Shoppers must see from behind and beside a robot whether it is about to move. A glowing line runs round its body, and this part is the rear half. Datum: the body's middle, on top of the floor plate that carries the part.
- Body outline: 258 mm to each side and 274 mm to the rear; sides bowed to R2500, end to R4000, corners R115.
- The body shell, 3 mm thick, ends 15.5 mm above the plate, flush with that outline. It must come off without touching the light.
- On the right a tower takes up everything less than 124 mm behind the middle. On the left the front half begins at the middle.
- M3 threads in the plate, 9.5 mm inside the outline: one on each side 150 mm back, two in the rear 100 mm off centre.
- An LED strip, 10 mm high, sticks on the inner face.
- No visible dots, and no view into the body.
- 300 a year.

Single LEDs show as dots unless their light spreads first. I use opal acrylic, 14 mm from the strip to the outer face, which follows the body's outline.

A mould for a curved piece over half a metre wide doesn't pay at 300 a year. The band is routed from 20 mm sheet, faced to 17 mm, and needs no tool of its own.

The outer face is 13 mm high. Above it the top is cut back by 5 mm, which leaves a lip 4 mm high. The shell's edge hangs 2.5 mm over the step, and the lip ends 1.5 mm above that edge and 2 mm behind the wall. So the shell lifts away freely, yet nobody looks straight in through the gap.

Four 3.4 mm holes run down through the lip, 9.5 mm in. The screw heads end up behind the shell, out of sight.

The model, in build123d:

```python
"""Rear light band."""

import math
from collections import namedtuple
from build123d import *

UP, DOWN, LEFT, RIGHT, FRONT, REAR = (0, 0, 1), (0, 0, -1), (-1, 0, 0), (1, 0, 0), (0, -1, 0), (0, 1, 0)
PITCH = {3: 0.5, 4: 0.7, 5: 0.8, 6: 1, 8: 1.25}
CORE = {3: 2.5, 4: 3.3, 5: 4.2, 6: 5, 8: 6.8}
CLEAR = {3: 3.4, 4: 4.5, 5: 5.5, 6: 6.6, 8: 9}
SIDE_R, END_R = 2500, 4000
HULL = {280: (258, 287, 274, 50, 115), 630: (230, 254, 243, 50, 95), 980: (178, 190, 181, 50, 65)}
SPLIT = 0.4
SHELL_Z = 279.5
SKIRT_TOP = 241
NECK_H = 20
FLOOR_Z = SKIRT_TOP + NECK_H
FLOOR_T = 3
BAND_Z = FLOOR_Z + FLOOR_T
BAND_H = 17
BAND_INSET = (0, 14)
BAND_SCREW_INSET = 9.5
BAND_REBATE = (5, 4)
TOWER_HALF = 122
TOWER_PLAY = 2
TOWER_GAP = TOWER_HALF + TOWER_PLAY
Drilling = namedtuple("Drilling", "place d depth kind")  # into the material along -z of place


def on_plate(places, t, x=0, y=0):
    """The same places, on the top face of a plate whose origin lies at x, y."""
    return [Pos(p.position.X - x, p.position.Y - y, t) for p in places]


def holes(places, d, depth, kind="through"):
    """kind: through, blind, flat (a counterbore), tap, tap through, ream, ream through."""
    return [Drilling(p, d, depth, kind) for p in places]


def drill(drillings):
    """Cuts the holes in the part that is being built. Blind threads are drilled three pitches deeper; other blind holes end in the drill's point."""
    tools = []
    for place, d, depth, kind in drillings:
        past = 0.5 * kind.endswith("through")
        tool = Solid.make_cylinder(d / 2, depth + past + 0.5, Plane((0, 0, -depth - past)))
        if kind == "tap":
            tool = tool.fuse(Solid.make_cylinder(CORE[d] / 2, 3 * PITCH[d], Plane((0, 0, -depth - 3 * PITCH[d]))))
        elif kind in ("blind", "ream"):
            tool = tool.fuse(Solid.make_cone(d / 2, 0, 0.3 * d, Plane((0, 0, -depth), z_dir=DOWN)))
        tools.append(place * tool)
    add(tools, mode=Mode.SUBTRACT)


def span(x, y, z, mode=Mode.ADD):
    """A box between the given limits, in the part that is being built."""
    with Locations((min(x), min(y), min(z))):
        Box(abs(x[1] - x[0]), abs(y[1] - y[0]), abs(z[1] - z[0]), align=Align.MIN, mode=mode)


def plan(z, row, inset=0):
    """The body's outline at height z: four bowed sides and four round corners."""
    half, front, rear, front_r, rear_r = row
    corners = []
    for way, reach, r in ((-1, front, front_r), (1, rear, rear_r)):
        side, end = Vector(half - SIDE_R, 0, z), Vector(0, way * (reach - END_R), z)
        apart = (end - side).length
        along = ((SIDE_R - r) ** 2 - (END_R - r) ** 2 + apart**2) / (2 * apart)
        u = (end - side) / apart
        centre = side + u * along + Vector(-u.Y, u.X) * way * math.sqrt((SIDE_R - r) ** 2 - along**2)
        a, b = (centre - side).normalized(), (centre - end).normalized()
        corners.append([centre + n * (r - inset) for n in (a, (a + b).normalized(), b)])
    right = [*corners[0][::-1], Vector(half - inset, 0, z), *corners[1]]
    ring = [*right, Vector(0, rear - inset, z), *(Vector(-p.X, p.Y, z) for p in right[::-1]), Vector(0, inset - front, z), right[0]]
    return Face(Wire([Edge.make_three_point_arc(*ring[k : k + 3]) for k in range(0, 16, 2)]))


def hull_row(z):
    weights = {a: math.prod((z - b) / (a - b) for b in HULL if b != a) for a in HULL}
    return [sum(weights[a] * HULL[a][k] for a in HULL) for k in range(5)]


def skin(row, side, u, z, inset=0):
    """The point of the skin on that side, u along it."""
    half, front, rear = row(z)[:3]
    reach, r = {LEFT: (half, SIDE_R), RIGHT: (half, SIDE_R), FRONT: (front, END_R), REAR: (rear, END_R)}[side]
    return Vector(side) * (reach - r + math.sqrt((r - inset) ** 2 - u * u)) + Vector(u * abs(side[1]), u * abs(side[0]), z)


BAND_SCREWS = [Pos(0, 0, BAND_Z + BAND_H - SHELL_Z) * Pos(skin(hull_row, side, u, SHELL_Z, BAND_SCREW_INSET))
               for side, u in ((LEFT, -150), (FRONT, -100), (FRONT, 100), (RIGHT, -150), (LEFT, 150), (REAR, -100), (REAR, 100), (RIGHT, 150))]
FAR = 400


def rim(z, inset, t):
    """A strip round the body's outline at height z, open where the tower stands."""
    with BuildPart() as strip:
        extrude(plan(0, hull_row(z), inset[0]), t, dir=UP)
        extrude(plan(0, hull_row(z), inset[1]), t, dir=UP, mode=Mode.SUBTRACT)
        span((0, FAR), (-TOWER_GAP, TOWER_GAP), (0, t), Mode.SUBTRACT)
    return strip.part


def band_holes(side):
    return holes(on_plate([p for p in BAND_SCREWS if p.position.Y * side[1] > 0], BAND_H), CLEAR[3], BAND_H)


side = REAR

with BuildPart() as band:
    add(rim(SHELL_Z, BAND_INSET, BAND_H - BAND_REBATE[1]))
    add(rim(SHELL_Z, (BAND_REBATE[0], BAND_INSET[1]), BAND_H))
    span((-FAR, FAR), (side[1] * SPLIT, side[1] * FAR), (0, BAND_H), Mode.INTERSECT)
    drill(band_holes(side))

result = band.part
```
